Design the arm that carries one end of a tether bar behind an underwater robot. Two per robot, 40 a year, in sea water.

The arm lies flat on a level frame plate and projects aft. Datum: the plate's rear edge and the arm's centre line. The plate has 5.5 mm holes 20.5 mm either side of that line, 30 and 110 mm ahead of the edge. A thruster lug 12 mm wide stands on the same face along the centre line, from 25 to 103 mm ahead.

The bar's pin, 8 mm thick, is 60 mm behind the edge. Its clevis is 8.4 mm wide and 16.8 mm deep from the pin, in a bar of 25.4 mm, and must swing clear sideways until it meets the arm's flank. A zinc anode, 32 mm across with an M4 screw, sits 22 mm behind the edge.

The tether puts up to 475 N on this arm up, down or aft, and up to 950 N sideways.

A pull up or down is the hard case, because it bends the arm across its thickness. I take 7.94 mm plate in 6061-T6, which fits the 8.4 mm clevis, and cut it by laser; pin hole and tapping holes are drilled.

The arm is 60 mm wide over the frame plate. A slot of 14 mm lets it straddle the lug with 1 mm each side. The slot ends 16 mm ahead of the plate's edge, behind the lug but short of the place where the arm stands free.

At the plate's edge the stress is 475 × 60 / 630 = 45 MPa. At the rear screws, where slot and holes leave 36 mm, it is at most 475 × 90 / 378 = 113 MPa, against a yield of about 276.

Aft of the edge the sides taper to an eye of 12.5 mm radius, round which the clevis turns; the tapered flank is the bar's stop. The taper is still wide enough at the anode to back it fully. The screws' threads are in the arm, so no nuts are needed. It is hard anodised, but the anode's seat stays bare, so that the zinc touches metal. The threads are masked too: the coating would make them tight, and it would cut the path through the four frame screws by which the zinc protects the frame plate.

The model, in CadQuery:

```python
"""Anchor arm. X runs across the frame plate from the robot's centre line, Y forward.

The plate's rear edge is at Y = -380, the arm's centre line at X = 138.56.
"""

import math
import cadquery as cq

SHELL_LENGTH = 380
TUNNEL_OFFSET = 160
PLATE_ANGLE = 30  # degrees; with TUNNEL_OFFSET it places the arm's centre line
ANCHOR_Z = -440
OUTRIGGER, OUTRIGGER_WIDTH, OUTRIGGER_EYE, OUTRIGGER_FRONT = 7.94, 60, 12.5, -260
OUTRIGGER_SLOT, OUTRIGGER_CROTCH, OUTRIGGER_PITCH, OUTRIGGER_ROWS = 14, -364, 41, (-270, -350)  # astride the duct's lug
CLEVIS_HOLE = 8.2
ANODE_Z = -402


def polar(r, angle):
    return r * math.cos(math.radians(angle)), r * math.sin(math.radians(angle))


LUG_R = TUNNEL_OFFSET * math.cos(math.radians(PLATE_ANGLE))
ANCHOR_HOLES = [(LUG_R + way * OUTRIGGER_PITCH / 2, z) for z in OUTRIGGER_ROWS for way in (-1, 1)]
OUTRIGGER_RUN = -SHELL_LENGTH - ANCHOR_Z
OUTRIGGER_TAPER = math.atan2(OUTRIGGER_WIDTH / 2, OUTRIGGER_RUN) - math.asin(OUTRIGGER_EYE / math.hypot(OUTRIGGER_WIDTH / 2, OUTRIGGER_RUN))

half, (x, y) = OUTRIGGER_WIDTH / 2, polar(OUTRIGGER_EYE, -math.degrees(OUTRIGGER_TAPER))
side = [(x, ANCHOR_Z + y), (half, -SHELL_LENGTH), (half, OUTRIGGER_FRONT)]
edge = [(LUG_R + x, y) for x, y in side] + [(LUG_R - x, y) for x, y in side[::-1]]

slot = (
    cq.Workplane("XY")
    .moveTo(LUG_R, OUTRIGGER_FRONT)
    .slot2D(2 * (OUTRIGGER_FRONT - OUTRIGGER_CROTCH), OUTRIGGER_SLOT, 90)
    .extrude(OUTRIGGER)
)
piece = (
    cq.Workplane("XY")
    .polyline(edge)
    .threePointArc((LUG_R, ANCHOR_Z - OUTRIGGER_EYE), edge[0])
    .close()
    .extrude(OUTRIGGER)
    .cut(slot)
    .edges("|Z and >Y")
    .fillet(3)
)
for places, d in ((ANCHOR_HOLES, 5), ([(LUG_R, ANODE_Z)], 4), ([(LUG_R, ANCHOR_Z)], CLEVIS_HOLE)):
    piece = piece.cut(cq.Workplane("XY").pushPoints(places).circle(d / 2).extrude(OUTRIGGER))

result = piece
```
